A toy's battery bay takes three AAA cells in series. This part ends the row: one copy meets a plus pole, the other carries the spring for a minus end. Sizes are from the cell's axis, at the bay's end wall.

- It slides up a groove 8.9 mm wide and about 0.45 mm deep, to a stop 3.5 mm above the axis.
- Lips 0.9 mm thick cover 0.9 mm of each side of the groove. Their faces stand 1.35 mm from the wall. A reversed cell's flat end rests on them and must not touch the part.
- A slot 2.6 mm wide, 2.1 mm to one side of the axis, leads through the bay's roof. The roof's top is 7 mm above the axis, and a wire is soldered there.
- The spring is 6 mm outside, of 0.45 mm wire. It is soldered to the part before the part slides in.
- Current: 0.4 A running, 1.2 A at most.
- The part must stay put when cells are changed.
- 200,000 a year.

Brass C260 conducts well, solders easily and takes a sharp bend, so the contact is blanked from 0.3 mm strip and nickel-plated. The plate is 8.8 x 7 mm, which leaves 0.1 mm in the groove's width.

A coned dimple 0.6 mm high stands in the middle. Its top is 0.3 + 0.6 = 0.9 mm from the wall, 0.45 mm behind the lips. A plus pole passes between the lips and reaches it, while a flat minus end does not. On the other copy the spring is soldered on round the same dimple, so one part serves both ends. The spring's bore is 6 - 2 x 0.45 = 5.1 mm and the dimple's foot is 3.6 mm across, which leaves 0.75 mm all round, but the lips leave the spring only about 0.5 mm each side. So a jig must centre the spring while it is soldered.

A tab 2.4 mm wide rises through the slot. After fitting it is bent over the roof with a 0.3 mm inside radius. Its 3 mm end then locks the contact against the stop and gives the wire a place to be soldered.

The model, in build123d:

```python
"""End contact. The origin is on the cell's axis, at the bay's end wall; y is up and z points toward the cell."""

import math
from build123d import *

CELL_PITCH = 11.2
CELL_Z = -13
BAY_ROOF = -7.4
BAY_WALL = 1.4
CONTACT_T, CONTACT, CONTACT_BEND_R, DIMPLE = 0.3, (8.8, 7), 0.3, (2.4, 0.6)
CONTACT_TAB, CONTACT_SHIFT = (2.4, 3), 2.1  # the tabs stand beside the cells' axes, under the flat of the roof


def cone(d0, d1, at, z0, z1):
    return Solid.make_cone(d0 / 2, d1 / 2, abs(z1 - z0), Plane((*at, z0), x_dir=(1, 0, 0), z_dir=(0, 0, z1 - z0)))


def sector(radius, angle, toward):
    ends = [Vector(radius, 0).rotate(Axis.Z, toward + way * angle / 2) for way in (-1, 0, 1)]
    return Face(Wire([Edge.make_line((0, 0), ends[0]), Edge.make_three_point_arc(*ends), Edge.make_line(ends[2], (0, 0))]))


def contact_width(cells):
    return CONTACT[0] + CELL_PITCH * (cells - 1)


def contact_tabs(cells):
    """Where a contact's tabs stand, from its middle."""
    return [-CONTACT_SHIFT] if cells == 1 else [way * (CELL_PITCH / 2 - CONTACT_SHIFT) for way in (1, -1)]


CONTACT_KNEE = BAY_ROOF + BAY_WALL - CELL_Z - CONTACT_BEND_R  # where a tab begins to bend, above the cell's axis


def cell_spots(cells):
    return [(CELL_PITCH * (k - (cells - 1) / 2), 0) for k in range(cells)]


cells = 1
bent = True

flat, (top, high) = math.pi / 2 * (CONTACT_BEND_R + CONTACT_T / 2) + CONTACT_TAB[1], DIMPLE
with BuildPart() as plate:
    with BuildSketch():
        RectangleRounded(contact_width(cells), CONTACT[1], 0.5)
        with Locations(*[(x, 0) for x in contact_tabs(cells)]):
            Rectangle(CONTACT_TAB[0], CONTACT_KNEE + (0 if bent else flat), align=(Align.CENTER, Align.MIN))
    extrude(amount=CONTACT_T)
    for z, mode in ((CONTACT_T, Mode.ADD), (0, Mode.SUBTRACT)):
        add([cone(top + 2 * high, top, at, z, z + high) for at in cell_spots(cells)], mode=mode)
    for x in contact_tabs(cells) if bent else ():
        with BuildSketch(Plane.YZ.offset(x)):
            with Locations((CONTACT_KNEE, CONTACT_T + CONTACT_BEND_R)):
                add(sector(CONTACT_BEND_R + CONTACT_T, 90, -45))
                Circle(CONTACT_BEND_R, mode=Mode.SUBTRACT)
            with Locations((CONTACT_KNEE + CONTACT_BEND_R, CONTACT_T + CONTACT_BEND_R)):
                Rectangle(CONTACT_T, CONTACT_TAB[1], align=(Align.MIN, Align.MIN))
        extrude(amount=CONTACT_TAB[0] / 2, both=True)

result = plate.part
```
